- Carries a motor's rotor and the belt pulley that it drives.
- Heights are from the shaft's rear end.
- Rotor hub: 8 mm bore, from 0 to 9 mm, passing on 1.9 N m. Two M4 screw points reach in at 2.7 mm, 3.5 mm from the axis, 90 degrees apart.
- Ball bearings of 8 mm bore: 10 to 15 mm and 55.5 to 62.5 mm. They are slid on from the pulley end.
- DIN 471 ring for 8 mm shafts, its lower face at 63 mm. A shim, nominally 0.5 mm, fills the space down to the bearing.
- Pulley: 8 mm bore; the shaft ends at 89 mm. It needs a flat 18 mm long and 1.5 mm deep, and a 3 mm cross hole 10 mm from the tip.
- The belt pulls 250 N at 79 mm, turning up to 7,200 rpm.
- Used outdoors in spray; 5,000 a year.

The belt bends the shaft once every turn, so fatigue rules. The critical place is the ring groove, 7.6 mm across: 250 N × 16 mm over 43.1 mm³ gives 93 MPa before the notch effect. Its roots get a 0.08 mm radius, and the steel is 420, hardened, which also resists spray.

It is turned from bright bar, milled, hardened and ground. Nearly all of its length is a plain 8 mm, so both bearings slide on from the tip. Only the last 9 mm at the rear is 8.03 mm, for a press fit in the hub. Two flats there, 0.5 mm deep and 5.5 mm long, seat the screw points.

The pulley's flat ends in a 0.3 mm radius, since it too lies in the bent length. The cross hole runs square to the flat. Both ends have 0.4 mm chamfers to lead them into hub and bearings.

The part in FreeCAD (millimetres):

```python
"""Shaft. Rear end at z = 0, the pulley's flat toward -y."""

import math

import FreeCAD as App
import Part
from FreeCAD import Vector

BODY_LENGTH = 65  # the motor, from its rear face to its mounting face
BEARING_SUNK = 1.5  # front bearing under the mounting face
SHAFT_D = 8
SHAFT_OUT = 25  # beyond the mounting face
SHAFT_CHAMFER = 0.4
FLAT_LENGTH, FLAT_DEPTH = 18, 1.5
FLAT_ROOT_R = 0.3
CROSS_HOLE_D, CROSS_HOLE_FROM_TIP = 3, 10
GROOVE_D, GROOVE_WIDTH = 7.6, 0.9  # DIN 471, shaft 8
GROOVE_ROOT_R = 0.08  # the largest that the standard allows, against fatigue under the belt's pull
PRESS_SEAT_D = 8.03  # 0.03 tight in the hub
SET_FLAT_DEPTH, SET_FLAT_LENGTH = 0.5, 5.5
SHIM_T = 0.5  # picked at assembly from 0.3 to 0.9, in steps of 0.1, for an end play of 0.05 to 0.2
HUB_TOP = 10
LIP_T = 1  # from the motor's rear face up to the shaft's rear end; HUB_TOP, FRONT_TOP and GROOVE_Z count from that face
SET_SCREW_ANGLES = (45, 135)
FRONT_TOP = BODY_LENGTH - BEARING_SUNK
SHAFT_LENGTH = BODY_LENGTH + SHAFT_OUT - LIP_T
GROOVE_Z = FRONT_TOP + SHIM_T

ORIGIN, Z_AXIS = Vector(0, 0, 0), Vector(0, 0, 1)


def at(r, h):
    """The point of the section at this radius and height."""
    return Vector(0, -r, h)


def turned(edges):
    """The solid of revolution about z of a closed section."""
    return Part.Face(Part.Wire(edges)).revolve(ORIGIN, Z_AXIS, 360)


seat, groove = HUB_TOP - LIP_T, GROOVE_Z - LIP_T

# press seat, its seam turned into the first set screw's flat
press_seat = turned(Part.makePolygon([
    at(0, 0),
    at(PRESS_SEAT_D / 2 - SHAFT_CHAMFER, 0),
    at(PRESS_SEAT_D / 2, SHAFT_CHAMFER),
    at(PRESS_SEAT_D / 2, seat),
    at(0, seat),
    at(0, 0),
]).Edges)
press_seat = press_seat.rotated(ORIGIN, Z_AXIS, 90 + SET_SCREW_ANGLES[0])

# the rest of the shaft, with the groove
root = GROOVE_D / 2
groove_top = groove + GROOVE_WIDTH
mid = GROOVE_ROOT_R * (1 - math.sqrt(0.5))  # from the groove's corner to the middle of its root arc, each way
lower = Part.makePolygon([
    at(0, seat),
    at(SHAFT_D / 2, seat),
    at(SHAFT_D / 2, groove),
    at(root + GROOVE_ROOT_R, groove),
])
lower_root = Part.Arc(
    at(root + GROOVE_ROOT_R, groove),
    at(root + mid, groove + mid),
    at(root, groove + GROOVE_ROOT_R),
).toShape()
bottom = Part.LineSegment(at(root, groove + GROOVE_ROOT_R), at(root, groove_top - GROOVE_ROOT_R)).toShape()
upper_root = Part.Arc(
    at(root, groove_top - GROOVE_ROOT_R),
    at(root + mid, groove_top - mid),
    at(root + GROOVE_ROOT_R, groove_top),
).toShape()
upper = Part.makePolygon([
    at(root + GROOVE_ROOT_R, groove_top),
    at(SHAFT_D / 2, groove_top),
    at(SHAFT_D / 2, SHAFT_LENGTH - SHAFT_CHAMFER),
    at(SHAFT_D / 2 - SHAFT_CHAMFER, SHAFT_LENGTH),
    at(0, SHAFT_LENGTH),
    at(0, seat),
])
body = turned(lower.Edges + [lower_root, bottom, upper_root] + upper.Edges)
shaft = press_seat.fuse(body).removeSplitter()

# the pulley's flat
flat_y, flat_z = FLAT_DEPTH - SHAFT_D / 2, SHAFT_LENGTH - FLAT_LENGTH
flat = Part.makeBox(2 * SHAFT_D, SHAFT_D, 2 * FLAT_LENGTH, Vector(-SHAFT_D, flat_y - SHAFT_D, flat_z))
flat_root = [e for e in flat.Edges if e.CenterOfMass.distanceToPoint(Vector(0, flat_y, flat_z)) < 1e-4]
shaft = shaft.cut(flat.makeFillet(FLAT_ROOT_R, flat_root))

cross_hole = Part.makeCylinder(
    CROSS_HOLE_D / 2,
    2 * SHAFT_D,
    Vector(0, -SHAFT_D, SHAFT_LENGTH - CROSS_HOLE_FROM_TIP),
    Vector(0, 1, 0),
)
shaft = shaft.cut(cross_hole)

# flats for the set screws
set_flat = Part.makeBox(SHAFT_D, SHAFT_D, SET_FLAT_LENGTH, Vector(SHAFT_D / 2 - SET_FLAT_DEPTH, -SHAFT_D / 2, 0))
for a in SET_SCREW_ANGLES:
    shaft = shaft.cut(set_flat.rotated(ORIGIN, Z_AXIS, a))

result = shaft.removeSplitter()
Part.show(result)
```
